A wheelchair's rear suspension arm needs two equal cross pins: one is its hinge, the other its travel stop, 45 mm behind the hinge. Measure from the chair's middle plane, the same on both sides.

Two frame lugs stand at 74 to 82 mm. For the hinge they have 12 mm holes, and the arm turns on plain bushes of 12 mm bore at 58.5 to 73.5 mm. For the stop, the pin sits in 12 mm holes through the arm's tubes, at 47 to 72 mm, and runs in curved slots 13.5 mm wide in the lugs.

At full travel the hinge carries 5.7 kN and the stop 7.1 kN, each shared by both sides. The pins must come out for service from outside the lugs. On each side a drive motor with its brake stands in line with both pins, from 146 mm outward. Damp surroundings; 20 pins a year.

Both places take a 12 mm pin across the same lugs, so one piece serves as hinge and stop.

The hinge is the harder case. Each lug takes 2.85 kN about 12 mm from the middle of its bush: 34 N m on 167 mm³ is 205 MPa. C45 bright bar would carry that, but blackening alone does not keep rust off it in the damp, and to grease the whole pin afresh a motor would have to come off at every service. So the pin is made of stainless bar 1.4057, quenched and tempered, which yields at no less than 600 MPa, well over the 205, and needs neither blackening nor grease. It is ground to 11.94 mm, which leaves 0.06 mm of play in a 12 mm bore.

The pin is 164.8 mm long, 0.8 mm more than the 164 mm over the lugs. Each end has an M6 thread, 13 mm deep, for a screw and a large washer. The screws clamp the washers on the pin's ends and not on the lugs, so the stop pin can travel in its slots. The pin has no head and can leave to either side, but not past a motor: only 64 mm are free outside each lug, and the pin needs 165 mm. With the chair on blocks, the motor and brake on one side must come off first. Both ends are chamfered by 0.5 mm.

The model, in build123d:

```python
"""Rear pin, of stainless steel 1.4057, quenched and tempered, ground."""

import math
from collections import namedtuple
from build123d import *

SIDES = (1, -1)  # left, right
CUT = Mode.SUBTRACT
Z = Vector(0, 0, 1)
PITCH = {2.5: 0.45, 3: 0.5, 4: 0.7, 5: 0.8, 6: 1, 8: 1.25, 10: 1.5, 12: 1.75}
TAP_DRILL = {3: 2.5, 4: 3.3, 5: 4.2, 6: 5, 8: 6.8, 10: 8.5}
LEAD_IN = 0.6
RIVET_HEAD = 7
Bore = namedtuple("Bore", "at along d depth kind", defaults=["drill"])  # kind: drill, pocket, sunk, seat, ream, tap, blind ream, blind tap


def steps(z, *lands, edge=0.5, bore=False):
    """A lathe profile [(r, z), ...] of lands (diameter, length) from z on, with its outside corners chamfered."""
    points, way = [], -1 if bore else 1
    for i, (d, length) in enumerate(lands):
        rises = [way * (d - lands[j][0]) / 2 if 0 <= j < len(lands) else 2 * edge for j in (i - 1, i + 1)]
        first, last = [min(edge, rise / 2) if rise > 0.2 else 0 for rise in rises]
        points += [(d / 2 - way * first, z)] * bool(first) + [(d / 2, z + first), (d / 2, z + length - last)] + [(d / 2 - way * last, z + length)] * bool(last)
        z += length
    return points


CASE_X = 172
EYE_X = 200
CARRIER_T = 8
SHORT_BOSS_L = EYE_X - CASE_X
REAR_EYE_X = 110
REAR_PIN_D = 12
REAR_LUG_X = REAR_EYE_X - SHORT_BOSS_L - CARRIER_T
REAR_PIN_L = 2 * (REAR_LUG_X + CARRIER_T) + 0.8
REAR_PIN_OUT, REAR_PIN_TAPS = steps(-REAR_PIN_L / 2, (REAR_PIN_D - 0.06, REAR_PIN_L)), [Bore((0, 0, k * REAR_PIN_L / 2), -k * Z, 6, 13, "blind tap") for k in SIDES]


def facing(at, way, x_dir=None):
    return Plane(at, z_dir=way, x_dir=x_dir).location


def turned(outside, inside=None):
    with BuildPart() as part:
        with BuildSketch(Plane.XZ):
            with BuildLine():
                Polyline(*outside, *(inside[::-1] if inside else [(0, outside[-1][1]), (0, outside[0][1])]), close=True)
            make_face()
        revolve(axis=Axis.Z)
    return part.part


def drilled_depth(hole):
    """How deep the drill's full diameter goes for a blind tap or reamer."""
    return hole.depth + (3 * PITCH[hole.d] if hole.kind == "blind tap" else 1)


def drill_size(hole):
    return TAP_DRILL[hole.d] if "tap" in hole.kind else round(hole.d - 0.2, 1) if "ream" in hole.kind else hole.d


def drill(holes):
    """Cuts holes into the piece that is being built."""
    for hole in holes:
        r, core = hole.d / 2, drill_size(hole) / 2
        if "blind" in hole.kind:
            deep = drilled_depth(hole)
            cutter = turned([(r, 0), (r, hole.depth), (core, hole.depth), (core, deep), (0.01, deep + core * math.tan(math.radians(20)))])
        elif hole.kind == "seat":
            cutter = turned([(r + LEAD_IN, 0), (r, LEAD_IN), (r, hole.depth)])
        elif hole.kind == "pocket":
            cutter = turned([(r, 0), (r, hole.depth), (0.01, hole.depth + r * math.tan(math.radians(20)))])
        elif hole.kind == "sunk":
            cutter = turned([(RIVET_HEAD / 2, 0), (r, RIVET_HEAD / 2 - r), (r, hole.depth)])
        else:
            cutter = turned([(r, 0), (r, hole.depth)])
        add(cutter.moved(facing(hole.at, hole.along)), mode=CUT)


with BuildPart() as pin:
    add(turned(REAR_PIN_OUT))
    drill(REAR_PIN_TAPS)

result = pin.part
```
